When a slide of a palletizing robot overruns, elastomer dampers stop it, and each needs a firm seat on the edge of a 12 mm steel plate. This part is that seat. The damper is 54 mm in diameter with a foot 38 mm across, and its M12 stud stands out 18 mm on the axis, which lies over the middle of the plate's edge. In an emergency stop it takes 330 J within 22 mm. Dampers are renewed after a crash, with the plate still in the machine. With six in a robot, 600 are needed a year.

330 J over 22 mm is a mean force of 15 kN, and it arrives on a foot much wider than the 12 mm edge behind it. So I need a small, thick plate that spreads the blow.

The thickness comes from the stud. It is 18 mm long, and a 20 mm pad lets it screw in fully without touching the plate's edge. Strength follows easily. If half the force sat right at the foot's rim, 13 mm beyond the plate's face, it would bend the pad with 7.5 x 13 = 98 N m. On 56 x 20² / 6 = 3,730 mm³ that is 26 MPa.

The pad is 56 mm square, just more than the damper, with 16 mm corners. It is laser-cut from S235 and tapped M12 right through, so a torn damper simply unscrews. Only then is it welded on the edge, which shuts the hole's far end and would stop a tap short of the 18 mm.

The model, in build123d:

```python
"""Buffer pad. Welded on the edge of a plate, which takes the blow in its own plane."""

from build123d import *

PLATE = 20
BUFFER_PAD = 56
DOWN = (Align.CENTER, Align.CENTER, Align.MAX)
CENTRE = [(0, 0)]


def top(z):
    return Plane.XY.offset(z)


def spots(face, points):
    turned_over = face.z_dir.Z < -0.99
    return [face.location * Pos(x, -y if turned_over else y) for x, y in points]


def holes(face, points, d, depth):
    with Locations(*spots(face, points)):
        Cylinder(d / 2, depth, align=DOWN, mode=Mode.SUBTRACT)


with BuildPart() as pad:
    with BuildSketch():
        RectangleRounded(BUFFER_PAD, BUFFER_PAD, 16)
    extrude(amount=PLATE)
    holes(top(PLATE), CENTRE, 12, PLATE)

result = pad.part
```
